- Job: carries a titration head in front of a closed tower, from a carriage that travels inside it.
- Datum: lift screw's axis; z = 0 at the carriage's top; +x to the rear.
- Carriage: front face at x = -15, 70 mm wide, z = -62 to 0. M4 threads at y = ±31, z = -14 and -48; two 3 mm dowels at y = ±31, z = -31.
- Tower: its front cover fills x = -42 to -20 and is 80 mm wide. The only way out is a gap on each side, x = -20 to -13.
- Head holder: 81.9 mm wide behind x = -86, where its 87 mm wide shoulders stop on the bracket's front edges; 24.5 mm high, top at z = 0; M4 threads in its sides at x = -81 and -52, z = -5 and -19.5.
- Splash guard: inner faces at y = ±50.
- Loads: 3 kg at x = -120; a hand, 200 N down at x = -155.
- 400 a year, wet with acids.

The path is given: out through both side gaps and forward past the cover. One folded U follows it. Its web lies on the carriage at x = -17.5 to -15, with 2.5 mm of the gap free in front and 2 mm behind. Its cheeks run forward at y = ±41, 1 mm outside the cover.

The sheet is 2.5 mm 5052, which bends at a 2.5 mm inside radius. Anodising does not protect it here: acids below about pH 4 dissolve the film. Before the bracket is made, its finish must become an epoxy powder coat, 0.06 to 0.08 mm thick, with the dowels' hole and slot masked. That leaves at least 81.84 mm between the cheeks, which spring open by the missing 0.06 mm for the holder. A hole and a slot fit over the dowels, so the bracket's place on the carriage does not depend on the screws' clearance.

The cheeks are 24.5 mm high at the holder and deepen to 69 mm at the web, where the moment is greatest. With the hand's load they see at most 200 × 74 / 300 = 49 MPa at the front screw holes, taking 300 mm³ for both cheeks less their holes.

The weak spot is the fold: it passes the load to screws 10 mm inside the cheeks by bending the web. That is to be tested at 200 N.

The model, in FreeCAD:

```python
"""Lift bracket."""

import math

import FreeCAD as App
import Part
from FreeCAD import Vector

BACK = Vector(1, 0, 0)
FAR = Vector(0, 1, 0)
NEAR = Vector(0, -1, 0)
UP = Vector(0, 0, 1)


def pair(x, y, z):
    return [Vector(x, -y, z), Vector(x, y, z)]


def moved(points, z):
    return [p + Vector(0, 0, z) for p in points]


CLEAR = {3: 3.4, 4: 4.5, 5: 5.5, 6: 6.6}
LOCATOR_SLOT = (4.2, 3.2)
TOWER_TOP = 470
STROKE = 235
BLOCK_Z = 125
BLOCK_H = 38
BUFFER_H = 5
CARRIAGE_Z = BLOCK_Z + BLOCK_H + BUFFER_H + STROKE
LIFT_TOP = TOWER_TOP - BUFFER_H
CARRIAGE_H = LIFT_TOP - CARRIAGE_Z
CARRIAGE_X = (-15, 14)
CARRIAGE_SCREW_AT = pair(CARRIAGE_X[0], 31, 14) + pair(CARRIAGE_X[0], 31, 48)
CARRIAGE_DOWEL_AT = pair(CARRIAGE_X[0], 31, CARRIAGE_H / 2)
CHEEK_T, CHEEK_HALF, CHEEK_H, CHEEK_FRONT, CHEEK_KNEE, CHEEK_HEEL, HOLDER_H = 2.5, 41, 69, -86, -56, -42, 24.5
CHEEK_SCREW_X, CHEEK_SCREW_Z = (-81, -52), (-5, -19.5)


def cheek_screws(y):
    return [Vector(x, y, z) for x in CHEEK_SCREW_X for z in CHEEK_SCREW_Z]


def outline(corners):
    """A polygon; a third number rounds that corner."""
    points = [Vector(c[0], c[1], 0) for c in corners]
    starts, ends, arcs = [], [], []
    for i, c in enumerate(corners):
        p = points[i]
        if len(c) > 2 and c[2]:
            u = (points[i - 1] - p).normalize()
            v = (points[(i + 1) % len(points)] - p).normalize()
            half = u.getAngle(v) / 2
            reach = c[2] / math.tan(half)
            middle = p + (u + v).normalize() * (c[2] / math.sin(half) - c[2])
            starts.append(p + u * reach)
            ends.append(p + v * reach)
            arcs.append(Part.Arc(starts[-1], middle, ends[-1]).toShape())
        else:
            starts.append(p)
            ends.append(p)
            arcs.append(None)
    edges = []
    for i, arc in enumerate(arcs):
        if arc:
            edges.append(arc)
        edges.append(Part.LineSegment(ends[i], starts[(i + 1) % len(starts)]).toShape())
    return Part.Face(Part.Wire(edges))


def folded(path, t):
    """The section of a sheet that lies to the left of a path, with square bends of inside radius t."""
    ways = [Vector(b[0] - a[0], b[1] - a[1], 0).normalize() for a, b in zip(path, path[1:])]
    near, far = [], []
    for p, a, b in zip(path, [ways[0], *ways], [*ways, ways[-1]]):
        turn = round(a.cross(b).z)
        left = Vector(-a.y, a.x, 0) + Vector(-b.y, b.x, 0) * abs(turn)
        near.append((*p, t * {0: 0, 1: 2, -1: 1}[turn]))
        far.append((p[0] + left.x * t, p[1] + left.y * t, t * {0: 0, 1: 1, -1: 2}[turn]))
    return outline(near + far[::-1])


def holes(points, way, d, depth):
    """Holes into a face that looks along way."""
    return [Part.makeCylinder(d / 2, depth, p, way * -1) for p in points]


def hole_and_slot(points, way, t):
    """In sheet, for two dowels that stand apart in y."""
    slot = obround(points[1], *LOCATOR_SLOT).extrude(way * -t)
    return holes(points[:1], way, LOCATOR_SLOT[1], t) + [slot]


def obround(centre, length, width):
    r = width / 2
    a = centre - FAR * (length / 2 - r)
    b = centre + FAR * (length / 2 - r)
    return Part.Face(Part.Wire([
        Part.LineSegment(a - UP * r, b - UP * r).toShape(),
        Part.Arc(b - UP * r, b + FAR * r, b + UP * r).toShape(),
        Part.LineSegment(b + UP * r, a + UP * r).toShape(),
        Part.Arc(a + UP * r, a - FAR * r, a - UP * r).toShape(),
    ]))


web, outer = CARRIAGE_X[0], CHEEK_HALF + CHEEK_T
bend = web - 2 * CHEEK_T
cheek = [(bend, 0), (CHEEK_FRONT, 0, 1), (CHEEK_FRONT, -HOLDER_H, 1), (CHEEK_KNEE, -HOLDER_H, 2), (CHEEK_HEEL, -CHEEK_H, 2), (bend, -CHEEK_H)]

section = folded([(bend - 1, -outer), (web, -outer), (web, outer), (bend - 1, outer)], CHEEK_T)
part = section.extrude(Vector(0, 0, -CARRIAGE_H))
upright = App.Rotation(Vector(1, 0, 0), 90)
cheeks = []
for y in (-CHEEK_HALF, outer):
    face = outline(cheek).transformed(App.Placement(Vector(0, y, 0), upright).toMatrix())
    cheeks.append(face.extrude(NEAR * CHEEK_T))
part = part.multiFuse(cheeks).removeSplitter()

cuts = holes(moved(CARRIAGE_SCREW_AT, -CARRIAGE_H), BACK, CLEAR[4], CHEEK_T)
cuts += hole_and_slot(moved(CARRIAGE_DOWEL_AT, -CARRIAGE_H), BACK, CHEEK_T)
for way in (NEAR, FAR):
    cuts += holes(cheek_screws(way.y * outer), way, CLEAR[4], CHEEK_T)

result = part.cut(cuts)
Part.show(result)
```
